Each end of a pool robot has an upper body shell, seen by the owner and left in the sun. The same piece must fit front and rear, so 24,000 are needed a year. Coordinates run from the robot's centre and the pool floor. Side panels meet it at y -73.5, where the body is 380 mm wide; its end face is at y -207, 350 mm wide, with its top at z 256. The lower shell meets it along a line rising from z 205 at the end face to z 224 at y -74. A lid lies in it from y -77 to -188, up to 338 mm wide. A panel 313.5 mm wide, with its top at z 238, shows through the end face. Screws come up through the deck, whose top is z 221, at x/y ±169.5/-149 and ±175/-88. Trapped air must escape; no lifting load passes through.

Sun and looks decide the material: ASA keeps its colour outdoors, where ABS would chalk. It is moulded with a 3 mm wall.

The lid takes most of the top, so what remains is a frame: a strip about 20 mm wide along each side and a band across the end face, 17.5 mm high over the panel's opening. The lid's opening has a 1 mm gap and runs out at the rear edge.

Four bosses, 8.8 mm across, reach from the skin down to the deck just outside that opening. Their screws enter from below, so none shows. The end face's edge is rounded with 4 mm.

A notch beside the lid's corner at x -163, y -168 lets a fingertip under it. Six holes of 3 and 4 mm near the end let air out as the robot sinks. Everything draws along z, so the mould needs no slides.

The model, in FreeCAD:

```python
"""Upper shell."""

import math
import FreeCAD as App
import Part
from FreeCAD import Vector

WALL, DRAFT, GAP = 3, 1, 0.5
PILOT = {2.9: 2.35, 3.5: 2.8, 4.2: 3.4}  # by thread-forming screw
BOSS = {2.9: 6.4, 3.5: 7.4, 4.2: 8.8}
BODY_Y = 207
BODY_HALF, BODY_TOP, BODY_BOTTOM, BILGE_R = (192, 175), (279, 256), (113, 136), (24, 38)
CROWN_R, KEEL_R, SHOULDER_R, BEZEL_R = 1100, 3000, 43, 4
SEAM_Z, SEAM_RISE = 205, 0.14
SEAM_Y = 73.5
VENTS = [(40, 199, 3), (121, 198, 3), (167, 187, 4)]  # x, y, diameter
RECESS_HALF = 155.5
RECESS_TOP = 237
RECESS_BOTTOM = 151
RECESS_R = 25
LID_REAR, LID_FRONT, LID_HALF = 77, (188, 181), (169, 166, 158)
LID_GRIP = (-163, -168)  # x, y of a notch for a fingertip, at the lid's edge
RIM_Z = 218
RIM_SCREW = (169.5, 149)
WING_SCREW = (175, 88)
DECK_TOP = RIM_Z + WALL


def rise(length, angle=DRAFT):
    return abs(length) * math.tan(math.radians(angle))


def both(*spots):
    """Each (a, ...) mirrored in a."""
    return [(i * a, *rest) for a, *rest in spots for i in (1, -1)]


def box(x0, x1, y0, y1, z0, z1):
    return Part.makeBox(x1 - x0, y1 - y0, z1 - z0, Vector(x0, y0, z0))


def tube(spot, d, bore, length, draft=0.5):
    """A cored boss that widens upwards by its draft. Its bore opens at the narrow end."""
    outer = Part.makeCone(d / 2, d / 2 + rise(length, draft), length, spot)
    return outer.cut(Part.makeCone(bore / 2, bore / 2 - rise(length, draft), length, spot))


def spline(points, tangents, parameters):
    """The cubic spline through the points at the parameters, with the tangents as its end derivatives."""
    knots = [float(p) for p in parameters]
    u = [knots[0], *knots, knots[-1]]
    first = points[0] + tangents[0] * ((knots[1] - knots[0]) / 3)
    last = points[-1] - tangents[1] * ((knots[-1] - knots[-2]) / 3)
    # each inner point is a weighted mean of three poles: a tridiagonal system
    rows = [(first, 0.0)]
    for i in range(1, len(points) - 1):
        a, b, c, d, e = u[i - 1:i + 4]
        before = (d - c) ** 2 / ((d - b) * (d - a))
        after = (c - b) ** 2 / ((d - b) * (e - b))
        q, g = rows[-1]
        pivot = 1 - before - after - before * g
        rows.append(((points[i] - q * before) * (1 / pivot), after / pivot))
    poles = [points[-1], last]
    for q, g in reversed(rows[1:]):
        poles.append(q - poles[-1] * g)
    poles = [points[0], first] + poles[::-1]
    curve = Part.BSplineCurve()
    curve.buildFromPolesMultsKnots(poles, [4] + [1] * (len(knots) - 2) + [4], knots, False, 3)
    return curve.toShape()


def oval(y, half, mid, top, bottom, upper_r, lower_r, keel_r=KEEL_R):
    """A crowned section of the body, widest at the height mid."""
    edges = []
    for high, r, crown, power, lean in ((top - mid, upper_r, -CROWN_R, 2, 0), (bottom - mid, lower_r, keel_r, 2.7, rise(mid - bottom))):
        turns = [math.radians(a) for a in (0, 4, 14, 30, 48, 66, 82)] if power > 2 else [math.radians(a) for a in (0, 12, 26, 42, 58, 74, 88)]
        side = [(half - r + r * math.cos(t) ** (2 / power) - lean * math.sin(t) ** (2 / power), math.sin(t) ** (2 / power)) for t in turns]
        side += [((half - r) * f, 1) for f in (0.86, 0.64, 0.34)]
        side = [(x, mid + (high + x * x / (2 * crown)) * f) for x, f in side]
        points = [*side, (0, mid + high), *[(-x, z) for x, z in side[::-1]]]
        steps = [0, 8, 18, 30, 42, 54, 65, 84, 116, 160, 210]
        ways = [Vector(-rise(1), 0, way * math.copysign(1, high)) for way in (1, -1)]
        edges.append(spline([Vector(x, y, z) for x, z in points], ways, steps + [420 - s for s in steps[-2::-1]]))
    return Part.Wire(edges)


def seam_z(y):
    return SEAM_Z + SEAM_RISE * (BODY_Y - (abs(y) if abs(y) > 54 else 27 + y * y / 108))


def flow(sizes, y, power, inset):
    """A size of the body between its middle and a bezel, moved in square to the surface."""
    t, span = abs(y) / BODY_Y, sizes[1] - sizes[0]
    return sizes[0] + span * t ** power + inset * math.hypot(1, span * power * t ** (power - 1) / BODY_Y)


def skin(inset=0):
    """The body as one solid, running on past both bezels."""
    sections = [oval(y, flow(BODY_HALF, y, 2, -inset), seam_z(y), flow(BODY_TOP, y, 2, -inset), flow(BODY_BOTTOM, y, 8, inset), SHOULDER_R - inset, flow(BILGE_R, y, 2, -inset)) for y in range(-216, 217, 27)]
    return Part.makeLoft(sections, True, False, False, 8)


def end_zone(inset=0, past=0):
    """The room of the front end's upper shell: from its bezel back to the middle panels."""
    front, rear, far = inset - BODY_Y, past - SEAM_Y - GAP, SEAM_Z + 100

    def seam(y):
        return SEAM_Z + SEAM_RISE * (BODY_Y + y) + 0.3 - past

    points = [(front, seam(front)), (rear, seam(rear)), (rear, far), (front + rise(100), far)]
    wire = Part.makePolygon([Vector(-250, y, z) for y, z in points + points[:1]])
    return Part.Face(wire).extrude(Vector(500, 0, 0))


def end_body(inset=0, past=0):
    """The solid form of an end shell, with its bezel's edge rounded."""
    body = skin(inset).common(end_zone(inset, past))
    bezel = min(body.Faces, key=lambda f: f.CenterOfMass.y)
    return body.makeFillet(BEZEL_R - inset, [e for e in bezel.Edges if not isinstance(e.Curve, Part.Line)])


def recess(y, grow):
    return oval(y, RECESS_HALF + grow, SEAM_Z, RECESS_TOP + grow, RECESS_BOTTOM - grow, RECESS_R + grow, RECESS_R + 3 + grow, 1500)


def bezel_opening():
    return Part.makeLoft([recess(-BODY_Y - 5, 1.5), recess(-BODY_Y + 5, 1.5)], True, True)


def lid_outline(z, inset):
    rear, corner, front = -LID_REAR - inset, -LID_FRONT[1] + inset, -LID_FRONT[0] + inset
    a, b, c = (half - inset for half in LID_HALF)
    waist, r = -128, max(8 - inset, 3)

    def flip(v):
        return Vector(-v.x, v.y, v.z)

    def middle(centre, p, q):
        return centre + (p + q - centre * 2).normalize() * r

    side = Part.Circle(Vector(a, rear, z), Vector(b, waist, z), Vector(c, corner, z))
    nose = Part.Circle(Vector(c, corner, z), Vector(0, front, z), Vector(-c, corner, z))
    side_c, side_r, nose_c, nose_r = side.Center, side.Radius, nose.Center, nose.Radius

    # centres of the rounded corners, r inside both of their edges
    s, n = side_r - r, nose_r - r
    back = Vector(side_c.x + math.sqrt(s ** 2 - (rear - r - side_c.y) ** 2), rear - r, z)
    way = nose_c - side_c
    span = way.Length
    way.normalize()
    t = (s ** 2 - n ** 2 + span ** 2) / (2 * span)
    fore = side_c + way * t + Vector(way.y, -way.x, 0) * math.sqrt(s ** 2 - t ** 2)

    # where the corners meet the edges
    p0 = Vector(back.x, rear, z)
    p1 = side_c + (back - side_c) * (side_r / s)
    p2 = side_c + (fore - side_c) * (side_r / s)
    p3 = nose_c + (fore - nose_c) * (nose_r / n)

    right = [(p0, middle(back, p0, p1), p1), (p1, Vector(b, waist, z), p2), (p2, middle(fore, p2, p3), p3)]
    left = [[flip(v) for v in points[::-1]] for points in right[::-1]]
    arcs = [*right, (p3, Vector(0, front, z), flip(p3)), *left]
    return Part.Wire([Part.Arc(*points).toShape() for points in arcs] + [Part.LineSegment(flip(p0), p0).toShape()])


def lid_zone(inset):
    return Part.Face(lid_outline(225, inset)).extrude(Vector(0, 0, 65))


def lid_opening():
    return lid_zone(-1).fuse(box(-LID_HALF[0] - 0.5, LID_HALF[0] + 0.5, -LID_REAR - 12, 0, 225, 290))


def lid_notch():
    x, y = LID_GRIP
    notch = box(x - 8, x + 8, y - 11, y + 11, 225, 275)
    return notch.makeFillet(6, [e for e in notch.Edges if e.BoundBox.ZLength > 1])


shell = end_body().cut(end_body(WALL, 2))

core = skin(WALL / 2)
bosses = [tube(Vector(x, -y, DECK_TOP), BOSS[4.2], PILOT[4.2], 40).common(core) for x, y in both(RIM_SCREW, WING_SCREW)]
shell = shell.fuse(bosses).removeSplitter()

for opening in (bezel_opening(), lid_opening(), lid_notch()):
    shell = shell.cut(opening)
shell = shell.cut([Part.makeCylinder(d / 2, 40, Vector(x, -y, 228)) for x, y, d in both(*VENTS)])

result = shell.removeSplitter()
Part.show(result)
```
